All the fuel of a small racing engine passes one adjustable restriction, and this is its moving half. It screws into a brass housing; depths are from the housing's open end.

- 5 mm bore to 7.5 mm; M3 x 0.5 thread from 8.1 to 13.3; 2.5 mm bore to 18.3.
- Seat: the edge of a 1.2 mm hole, at 18.7 mm. Fuel enters from the side at 16.2 mm and leaves through the hole.
- Three turns in from the normal setting must shut it. A turn should change the flow gently.
- Set by screwdriver, and not standing out of the housing, where a crash could hit it.
- Fuel at 0.3 bar must not leak past, nor the setting drift at 34,000 rpm.
- Methanol with nitromethane and oil.
- Yearly need: 5,000.

The taper does the metering. It runs from 0.9 to 1.3 mm over 4 mm, so one turn changes its thickness at the seat by 0.05 mm. At the normal setting it measures 1.05 mm in the 1.2 mm hole and leaves 0.26 mm² open. One turn out adds about 0.08 mm², and three turns in close it.

Behind the taper the stem is 1.8 mm, which leaves room for fuel in the 2.5 mm bore. Then come the M3 thread, a relief and a 4.9 mm head. The head's groove holds a 3.2 x 1 O-ring, squeezed 15% in the 5 mm bore; it stops leaks and holds the setting by friction.

The needle is 19.4 mm long and its slotted face sits 0.8 mm inside the housing. Brass turns cleanly to the fine tip and stands the fuel. The thin end is short, so it can be turned without support.

CAD program (CadQuery, mm):

```python
"""Main needle, z from its slotted face towards the tip; at the normal setting the housing's open end is at z = -0.8."""

import cadquery as cq

NEEDLE_GROOVE = (3.3, 2.2, 1.3)
SLOT_W = 0.7
SLOT_DEPTH = 1.2
NEEDLE_HEAD = [(4.5, 4.4), (4.9, 4.2), (4.9, 0)]
MAIN_NEEDLE, MAIN_RELIEF = [(0.9, 19.4), (1.3, 15.4), (1.8, 15.1), (1.8, 10.9), (3, 10.3), (3, 4.4), *NEEDLE_HEAD], (2.3, 4.4, 1.3)


def turned(contour):
    """The solid of revolution inside a contour."""
    points = [(0, contour[0][1]), *contour, (0, contour[-1][1])]
    return (
        cq.Workplane("XZ")
        .polyline([(d / 2, z) for d, z in points])
        .close()
        .revolve(360, (0, 0), (0, 1))
    )


def groove(d, z, width):
    return cq.Workplane("XY", origin=(0, 0, z)).circle(20).circle(d / 2).extrude(width)


result = (
    turned(MAIN_NEEDLE)
    .cut(groove(*NEEDLE_GROOVE))
    .cut(groove(*MAIN_RELIEF))
    .cut(cq.Workplane("XY").box(6, SLOT_W, 2 * SLOT_DEPTH))
)
```
